Each surge protector has four of these, 400,000 a year, to draw a stranded wire of 4 to 25 mm² against the rear face of a fixed brass strip 7.6 mm wide and 2.4 mm thick. From that face, the M5 x 14 screw's head seats 17 mm in front (19 mm over a fork), a stop 10 mm behind limits opening, 7.5 x 9 mm must then be free for the wire, and the entry, which is 9.6 mm wide and reaches 7.3 mm behind, must be shut off on closing. The part slides between side walls 14.6 mm apart and cross walls 4.3 mm either side of the screw axis, under a bridge 15.5 mm in front, with room toward the entry for 8 mm from the axis and 16 mm back; the screw pulls 2,000 N at 2 N m, 3,500 N if overtightened, in 70 °C air.

A wire has to be pulled forward against a strip that stays put, so the part is a closed frame round the strip. It is folded from 2.5 mm steel DC01 in a progressive die, case-hardened for the thread and zinc plated against rust. Inside it is 9 mm wide, which clears the strip by 0.7 mm a side.

The ends lap and are tapped together. That gives 5 mm of M5 thread where one thickness gives 2.5 mm, and a fork takes 2 mm of the screw's reach. Each side wall, 2.5 x 8 mm, carries 1,000 / 20 = 50 MPa in tension. The floor and the lapped ends also bend, which needs a test at both torques.

An apron 6.4 mm wide is lanced from the floor and reaches 5.5 mm behind it. With the cage fully closed, it ends 8.1 mm behind the strip's rear face, past the entry's edge at 7.3 mm. The root can't be wider, as the floor is flat for only 14 - 2 x 3.75 = 6.5 mm between its bends. But 6.4 mm to the end would leave 1.6 mm of the entry open at each side. The apron stands 8 - 5.75 = 2.25 mm inside the end wall, so a slanting wire would find a gap of √(1.6² + 2.25²) = 2.8 mm, and one of 4 mm², about 2.6 mm thick, could slip in behind the floor and stay unclamped. So the last 4 mm of the apron are 11 mm wide, which covers the entry even with the cage 0.3 mm off centre and, as it overlaps the entry's edge, cuts that gap to the 2.25 mm between apron and end wall. Between the wide end and the floor a slot of 5.5 - 4 = 1.5 mm remains, 2 mm at the floor's rounded corners, which is also too narrow for the wire.

CAD program (CadQuery, mm):

```python
"""Cage. A folded frame, y forward from its floor; the thread runs through both lapped ends."""

import cadquery as cq

SCREW_D = 5
CAGE_T, CAGE_R, CAGE_W, CAGE_H, CAGE_L, CAGE_LAP = 2.5, 1.25, 14, 17.6, 8, 0.05
CAGE_LEAF = 3.5
APRON_W, APRON_L, APRON_ROOT = 6.4, 8, 2                   # lanced back into the cage's floor, out of a finger's reach
APRON_END_W, APRON_END_L = 11, 4                           # wide end that covers the entry, 9.6 wide, at both sides

out, inn, bend = CAGE_W / 2, CAGE_W / 2 - CAGE_T, CAGE_R + CAGE_T
lower = CAGE_H - CAGE_T - CAGE_LAP

cage = (
    cq.Workplane("XY", origin=(0, 0, -CAGE_L / 2))
    .polyline([(-CAGE_LEAF, CAGE_H), (out, CAGE_H), (out, 0), (-out, 0), (-out, lower), (CAGE_LEAF, lower),
               (CAGE_LEAF, lower - CAGE_T), (-inn, lower - CAGE_T), (-inn, CAGE_T), (inn, CAGE_T),
               (inn, CAGE_H - CAGE_T), (-CAGE_LEAF, CAGE_H - CAGE_T)])
    .close()
    .extrude(CAGE_L)
)
cage = cage.edges("|Z").edges(">>X[1] or <<X[1]").fillet(CAGE_R)      # inside of the bends
cage = cage.edges("|Z").edges(">X or <X").fillet(bend)                # outside of the bends
cage = cage.edges("|Y").edges(">>X[2] or <<X[2]").fillet(CAGE_T / 2)  # corners of the lapped ends

screw_hole = cq.Workplane("XZ", origin=(0, CAGE_H, 0)).circle(SCREW_D / 2).extrude(3 * CAGE_T)
window = (
    cq.Workplane("XY", origin=(0, 0, APRON_ROOT))
    .box(APRON_W, CAGE_T, CAGE_L - APRON_ROOT, centered=(True, False, False))
)

# apron that shuts the entry behind the rising floor
apron_end = APRON_ROOT + bend
apron = (
    cq.Workplane(cq.Plane(origin=(-APRON_W / 2, CAGE_T, 0), xDir=(0, 0, 1), normal=(1, 0, 0)))
    .polyline([(0, 0), (apron_end, 0), (apron_end, APRON_L), (apron_end - CAGE_T, APRON_L),
               (apron_end - CAGE_T, CAGE_T), (0, CAGE_T)])
    .close()
    .extrude(APRON_W)
)
apron = apron.edges("|X").edges(">>Z[1]").edges(">Y").fillet(CAGE_R)
apron = apron.edges("|X").edges(">Z").edges(">Y").fillet(bend)
apron = apron.union(
    cq.Workplane("XY", origin=(0, CAGE_T - APRON_L, apron_end - CAGE_T))
    .box(APRON_END_W, APRON_END_L, CAGE_T, centered=(True, False, False))
)

result = cage.cut(screw_hole).cut(window).union(apron)
```
